- Fixed half of the joint at which a drone's arm folds 90° down for transport.
- Datum: arm axis, at the plane where both halves butt; x outward, z up.
- Inboard: a 40 mm tube that ends at x = -18, to be joined for good.
- Hinge: a 7 mm cross pin at x = -10, z = -33. The moving half's eye is 11.8 mm wide, 7 mm in radius.
- The hanging arm needs a stop at z = -43, inboard of the pin.
- Lock: the moving half has a 39 mm round neck above the axis, out to x = 25. A hand-screwed sleeve comes inward over it to x = 11; its bore tapers from 47 mm there to 45.4 mm at x = 24 and must wedge both halves.
- Motor leads pass through the middle.
- Load: 150 N upward, 492 mm outboard of the pin.
- Spray, grit. 1,800 a year.

Barrel and hinge share one keyhole-shaped section, so I start from an aluminium 6061-T6 extrusion, then turn the barrel and mill the fork.

Lift turns the arm about the low pin and closes the butt faces. The moment is 150 × 0.492 = 74 N·m. With contact taken at the axis, the pin carries 74 / 0.033 = 2.2 kN. The fork's two 8 mm cheeks bear it at 2,240 / (16 × 7) = 20 MPa.

The tube seats 59 mm deep in a 40.1 mm bore for bonding, with six rivet holes as a second hold. Beyond the shoulder the bore is 36 mm, for the leads. A 50 mm collar widens the butt face.

A half-round tongue reaches 24 mm over the moving neck. Its outside is 47 mm, tapering to 45.4 mm, so the sleeve draws both halves together and takes up wear. Behind the pin the fork ends in a flat heel at z = -43, which stops the hanging arm.

The model, in CadQuery:

```python
"""Root knuckle."""

import math
import cadquery as cq

BOND = 0.1  # play of a glued seat, on the diameter
LEAD = 0.5
TUBE_D = 40
KNUCKLE_L, KNUCKLE_D, KNUCKLE_BORE, STUB_SEAT = 77, 44, 36, 18
COLLAR_D = 50
COLLAR_L = 8
ROOT_BLEND = 8.5
KNUCKLE_ROWS, KNUCKLE_ANGLES = (-66, -35), (0, 90, 180)
RIVETS = [(x, a) for x in KNUCKLE_ROWS for a in KNUCKLE_ANGLES]
RIVET_HOLE_D = 3.3
FLUTE_D, FLUTE_DEPTH, FLUTE_ANGLES = 16, 1.3, range(-30, 211, 30)  # round the collar
PIN_X, PIN_Z, PIN_D = -10, -33, 7
FORK_W, FORK_L, FORK_GAP, EYE_R = 28, 25, 12, 7
HEEL_Z = PIN_Z + PIN_X  # the hanging arm's butt face lies on the heel
NECK_D = 39
TONGUE_L, TONGUE_D = 24, (47, 45.4)  # each knuckle has half of this cone, and the sleeve wedges them together
SLEEVE_X = 11


def polar(angle, r):
    return (r * math.cos(math.radians(angle)), r * math.sin(math.radians(angle)))


FLUTES = [polar(a, (COLLAR_D + FLUTE_D) / 2 - FLUTE_DEPTH) for a in FLUTE_ANGLES]


def keyhole(d, blend, length):
    """A length of knuckle: a barrel with the hinge's fin under it."""
    return (
        cq.Workplane("YZ")
        .circle(d / 2)
        .extrude(-length)
        .union(cq.Workplane("YZ").center(0, HEEL_Z / 2).rect(FORK_W, -HEEL_Z).extrude(-length))
        .edges("|X")
        .filter(lambda e: HEEL_Z + 1 < e.Center().z < -1)
        .fillet(blend)
    )


def fork_side():
    """The fork seen along its pin: round in front, with a heel behind."""
    r = -PIN_X - 0.5
    mid_y, mid_z = polar(-45, r)
    return (
        cq.Workplane("XZ")
        .polyline([(PIN_X, PIN_Z - r), (PIN_X - 5, HEEL_Z), (-KNUCKLE_L, HEEL_Z), (-KNUCKLE_L, COLLAR_D),
                   (0, COLLAR_D), (0, -COLLAR_D / 2 - 1), (PIN_X + r, PIN_Z)])
        .threePointArc((PIN_X + mid_y, PIN_Z + mid_z), (PIN_X, PIN_Z - r))
        .close()
        .extrude(COLLAR_D, both=True)
    )


def make_root_knuckle():
    seat = (TUBE_D + BOND) / 2
    neck = (NECK_D + BOND) / 2

    knuckle = (
        keyhole(KNUCKLE_D, ROOT_BLEND, FORK_L)
        .union(keyhole(COLLAR_D, ROOT_BLEND, COLLAR_L))
        .intersect(fork_side())
        .cut(cq.Workplane("YZ").pushPoints(FLUTES).circle(FLUTE_D / 2).extrude(-COLLAR_L))
    )

    barrel = cq.Workplane("YZ", origin=(-FORK_L, 0, 0)).circle(KNUCKLE_D / 2).extrude(FORK_L - KNUCKLE_L)
    tongue = (
        cq.Workplane("XY")
        .polyline([(0, TONGUE_D[0] / 2), (SLEEVE_X, TONGUE_D[0] / 2), (TONGUE_L, TONGUE_D[1] / 2),
                   (TONGUE_L, neck), (0, neck)])
        .close()
        .revolve(180, (0, 0, 0), (1, 0, 0))
    )
    bore = (
        cq.Workplane("XY")
        .polyline([(-KNUCKLE_L, 0), (-KNUCKLE_L, seat + LEAD), (LEAD - KNUCKLE_L, seat), (-STUB_SEAT, seat),
                   (-STUB_SEAT, KNUCKLE_BORE / 2), (-LEAD, KNUCKLE_BORE / 2), (0, KNUCKLE_BORE / 2 + LEAD), (0, 0)])
        .close()
        .revolve(360, (0, 0, 0), (1, 0, 0))
    )
    knuckle = knuckle.union(barrel).union(tongue).cut(bore)

    gap = (
        cq.Workplane("XY", origin=(0, 0, PIN_Z + EYE_R + 0.5))
        .rect(2 * FORK_L + 2, FORK_GAP)
        .extrude(-30)
    )
    pin = cq.Workplane("XZ").center(PIN_X, PIN_Z).circle(PIN_D / 2).extrude(FORK_W, both=True)
    knuckle = knuckle.cut(gap).cut(pin)

    for x, a in RIVETS:
        inward = cq.Plane((x, *polar(a, KNUCKLE_D / 2)), (1, 0, 0), (0, *polar(a + 180, 1)))
        knuckle = knuckle.cut(cq.Workplane(inward).circle(RIVET_HOLE_D / 2).extrude(4))
    return knuckle


result = make_root_knuckle()
```
